- Job: the seat on which a 1.1 t robot arm is set down and located, on top of a vehicle's pedestal.
- Datum: the arm's vertical axis; x and y in mm.
- Above: the arm's foot, 750 square with rounded corners. Eight M24 bolts pass through at (±335, ±235) and (±235, ±335).
- Two 20 mm locating pins at (−335, 150) and (335, −195). This piece takes their lower 25 to 26 mm; the foot slips over the rest.
- Below: four corner pads, each within 190 to 375 mm of both centrelines. They stand on a plate 956 across, which this piece must not overhang.
- Load: 23 kNm tilting in an emergency stop, 9.3 kNm slewing.
- Dry hall. 20 a year.

The load goes straight down from the foot into four pads, so a flat plate is enough. I cut it by plasma from 35 mm S235 and have both faces milled, down to 30: the pins reach up to 26 mm into it, and 30 keeps their ends inside the plate.

The outline is an octagon, 796 across flats with 82 mm corners cut off. It shows at least 23 mm all round the foot and stays well inside the plate below. A 520 mm hole in the middle takes out 50 kg and still clears the pads by 58 mm.

The tilting moment loads the worst bolt with 23 kNm × 409 / 669,800 mm² = 14 kN, little for an M24. The bolt holes are 25 mm clearance holes, because the pins do the locating. Their two holes are drilled and reamed to 20 mm in the same jig. But the pins tie the foot only to this plate: on its bolts alone, the plate would lie loose with the arm off, and could settle 0.5 mm either way. So two 16 × 90 dowels tie it to the pedestal, at (270, 270) and (−270, −270). Sunk 1 mm under the top face, they pass through the 40 mm pads and reach 21 mm into the plate below. I ask the designers of the pads and of that plate for the same two 16 mm holes, drilled and reamed together with mine on the vehicle.

The faces can't stay as rolled: rolled plate can be several millimetres out over this width, and a machined robot foot wants about 0.3 mm. A badly bowed blank could use up all 5 mm of stock, so after cutting it is pressed straight within 2 mm, and then milled flat within 0.2 mm on both faces. The pads aren't machined. So the plate is first laid on them without the arm, and any gap of over 0.1 mm beside a bolt hole gets a shim; 0.2 and 0.1 keep the seat within the 0.3. Then short bolts hold it down while the dowel holes are reamed.

CAD program (build123d, mm):

```python
"""Seat plate."""

from build123d import *

CLEAR = {3: 3.4, 4: 4.5, 5: 5.5, 6: 6.6, 8: 9, 10: 11, 12: 13.5, 16: 17.5, 20: 22, 24: 25}
WAYS = {"+X": (1, 0, 0), "-X": (-1, 0, 0), "+Y": (0, 1, 0), "-Y": (0, -1, 0), "+Z": (0, 0, 1), "-Z": (0, 0, -1)}
CUT = Mode.SUBTRACT


def corners(a, b, centre=(0, 0)):
    return [(centre[0] + i * a, centre[1] + j * b) for i in (-1, 1) for j in (-1, 1)]


def point(way, at, p=(0, 0)):
    """A point on the face that looks along way; p holds its other two coordinates, in the order x, y, z."""
    return Vector({"X": (at, p[0], p[1]), "Y": (p[0], at, p[1]), "Z": (p[0], p[1], at)}[way[1]])


def spot(way, at, p=(0, 0), spin=0):
    """A frame on that face, with z out of it."""
    across = {"+X": (0, 1, 0), "-X": (0, -1, 0)}.get(way, (1, 0, 0))
    return Plane(point(way, at, p), across, WAYS[way]).location * Rot(0, 0, spin)


def outline(points):
    """A closed outline; a third number rounds that corner."""
    with BuildSketch() as sketch:
        Polygon(*[p[:2] for p in points], align=None)
        for p in points:
            if len(p) > 2 and p[2]:
                fillet(sketch.vertices().sort_by_distance((p[0], p[1], 0))[0], p[2])
    return sketch.sketch


def octagon(a, b, cut):
    """A rectangle of half sides a and b with its corners cut."""
    return outline([(a, cut - b), (a, b - cut), (a - cut, b), (cut - a, b), (-a, b - cut), (-a, cut - b), (cut - a, -b), (a - cut, -b)])


def station(axis, at, shape):
    """The shape stood square to an axis; it is drawn in the other two coordinates."""
    return {"X": Plane.YZ.offset(at), "Y": Plane.XZ.offset(-at), "Z": Plane.XY.offset(at)}[axis] * shape


def prism(axis, start, end, shape, mode=Mode.ADD):
    return extrude(station(axis, start, shape), end - start, dir=WAYS["+" + axis], mode=mode)


def sink(way, at, points, profile, mode=CUT):
    """Takes a round tool of that (radius, height) profile out at each point."""
    tool = Solid.revolve(Face(Wire.make_polygon([(r, 0, z) for r, z in profile])), 360, Axis.Z)
    add([tool.moved(spot(way, at, p)) for p in points], mode=mode)


def holes(way, at, points, d, depth):
    """Plain holes that come with the blank: cut by plasma along with its outline."""
    sink(way, at, points, [(0, 0), (d / 2, 0), (d / 2, -depth), (0, -depth)])


def drill(way, at, points, d, depth, blind=False, countersink=0, reamed=False):
    mouth = [(countersink / 2, 0), (d / 2, (d - countersink) / 2)] if countersink else [(d / 2, 0)]
    sink(way, at, points, [(0, 0), *mouth, (d / 2, -depth), (0, -depth - 0.3 * d * blind)])


SEAT_T = 30  # both faces milled, from 35 plate
FOOT_BOLTS = corners(335, 235) + corners(235, 335)  # eight M24
FOOT_PINS = [(-335, 150), (335, -195)]  # a round pin and a diamond pin
PEDESTAL_DOWELS = [(270, 270), (-270, -270)]  # 16 x 90; reamed together with the pads and the plate below

with BuildPart() as plate:
    prism("Z", 0, SEAT_T, octagon(398, 398, 82))
    holes("+Z", SEAT_T, [(0, 0)], 520, SEAT_T)
    drill("+Z", SEAT_T, FOOT_BOLTS, CLEAR[24], SEAT_T)
    drill("+Z", SEAT_T, FOOT_PINS, 20, SEAT_T, reamed=True)
    drill("+Z", SEAT_T, PEDESTAL_DOWELS, 16, SEAT_T, reamed=True)

result = plate.part
```
